When a 1,090 kg robot travels by lorry, timber chocks 40 mm wide wedge its turret at four places, and each place needs a replaceable face that takes the rubbing and shows the crew where to put the chock. Each sits on an upright milled face of the iron turret, at least 108 mm long and 52 mm high, with the chock upright at its middle, pressing with up to 3 kN. The pads stay on in service, among dust and splashes, and 1,600 are needed a year.

A flat plate is enough, since the iron behind it carries the load: 3 kN on 40 x 50 mm is 1.5 MPa. I cut it by laser from 6 mm S235 and powder coat it yellow, so that the crew can find it.

It is 100 x 50 mm, just inside the smallest milled face, with 8 mm corner radii that leave no sharp points to catch a strap.

Two M10 screws, 62 mm apart, hold it through plain 11 mm holes. Their heads stand proud, but leave 46 mm between them, so the 40 mm chock bears on the plate and not on the screws. The plate is symmetrical, and one pattern serves all four places.

CAD program (build123d, mm):

```python
"""Transport pad."""

import math
from functools import cache
from typing import NamedTuple
from build123d import *

class Bolts(NamedTuple):
    """Cap screws M d x length. The heads bear on seat, sunk so deep; the thread begins grip below it."""
    d: float
    length: float
    seat: Plane
    spots: list
    grip: float
    sunk: float = 0


class Sheet(NamedTuple):
    """A plate on home; each flange is (corner, next corner, angle, straight length), bent on this inside radius."""
    home: Plane
    thick: float
    corners: list
    flanges: list = []
    radius: float = 4


def on_y(y, x=0, z=0, way=1):
    return Plane((x, y, z), x_dir=(1, 0, 0), z_dir=(0, way, 0))


def grid(xs, ys):
    return [(x, y) for x in xs for y in ys]


CLEARANCE = {3: 3.4, 4: 4.5, 5: 5.5, 6: 6.6, 8: 9, 10: 11, 12: 13.5, 16: 17.5}  # ISO 273 medium
CENTRE = [(0, 0)]
PAD_Y = 243
PAD_HOMES = [on_y(side * PAD_Y, x, 342, side) for side in (-1, 1) for x in (-204, 204)]
PAD = Sheet(Plane.XY, 6, [(-50, -25, 8), (50, -25, 8), (50, 25, 8), (-50, 25, 8)])
PAD_BOLTS = [Bolts(10, 25, home.offset(PAD.thick), grid((-31, 31), (0,)), PAD.thick) for home in PAD_HOMES]


def outline(corners, plane=Plane.XY):
    """A sketch through corners (u, v) or (u, v, radius)."""
    sense = sum(a[0] * b[1] - a[1] * b[0] for a, b in zip(corners, corners[1:] + corners[:1]))
    with BuildSketch(plane) as sketch:
        Polygon(*[corner[:2] for corner in corners[::1 if sense > 0 else -1]], align=None)
        for radius in sorted({corner[2] for corner in corners if corner[2:]}):
            fillet([v for v in sketch.vertices() if any(c[2:] == (radius,) and math.dist(c[:2], (v.X, v.Y)) < 1e-4 for c in corners)], radius)
    return sketch.sketch


def prism(corners, plane, z0, z1, mode=Mode.ADD):
    extrude(outline(corners, plane.offset(z0)), z1 - z0, dir=plane.z_dir, mode=mode)


def disc(d, plane, z0, z1, mode=Mode.ADD, spots=CENTRE):
    with Locations(*[plane.location * Pos(u, v, (z0 + z1) / 2) for u, v in spots]):
        Cylinder(d / 2, abs(z1 - z0), mode=mode)


def within(plane, home):
    """A plane of the link, as the piece on home sees it."""
    return Plane(home.location.inverse() * plane.location)


def bend_plane(sheet, flange):
    """At the flange's first corner: x out of the plate's edge, y up, z back along the edge."""
    start, end = (Vector(*sheet.corners[k][:2]) for k in flange[:2])
    along = (end - start).normalized()
    return Plane(sheet.home.location * Plane(start, x_dir=(along.Y, -along.X, 0), z_dir=-along).location), (end - start).length


def sheet_piece(sheet, cleared=(), tapped=(), holes=()):
    t, r = sheet.thick, sheet.radius
    with BuildPart() as piece:
        prism(sheet.corners, sheet.home, 0, t)
        for flange in sheet.flanges:
            plane, width = bend_plane(sheet, flange)
            top = r + t + flange[3]
            elbow = [(-t, 0), (r + t, 0, r + t), (r + t, top), (r, top), (r, t, r), (-t, t)]
            prism(elbow if flange[2] > 0 else [(u, t - v, *bend) for u, v, *bend in elbow], plane, -width, 0)
        for bolts in cleared:
            disc(CLEARANCE[bolts.d], bolts.seat, -t, 0, Mode.SUBTRACT, bolts.spots)
        for bolts in tapped:
            disc(bolts.d, bolts.seat, -bolts.grip - t, -bolts.grip, Mode.SUBTRACT, bolts.spots)
        for d, face, spots in holes:
            disc(d, face, -t, 0, Mode.SUBTRACT, spots)
    return piece.part


def local(bolts, home):
    return bolts._replace(seat=within(bolts.seat, home))


@cache
def make_transport_pad():
    return sheet_piece(PAD, [local(PAD_BOLTS[0], PAD_HOMES[0])])


result = make_transport_pad()
```
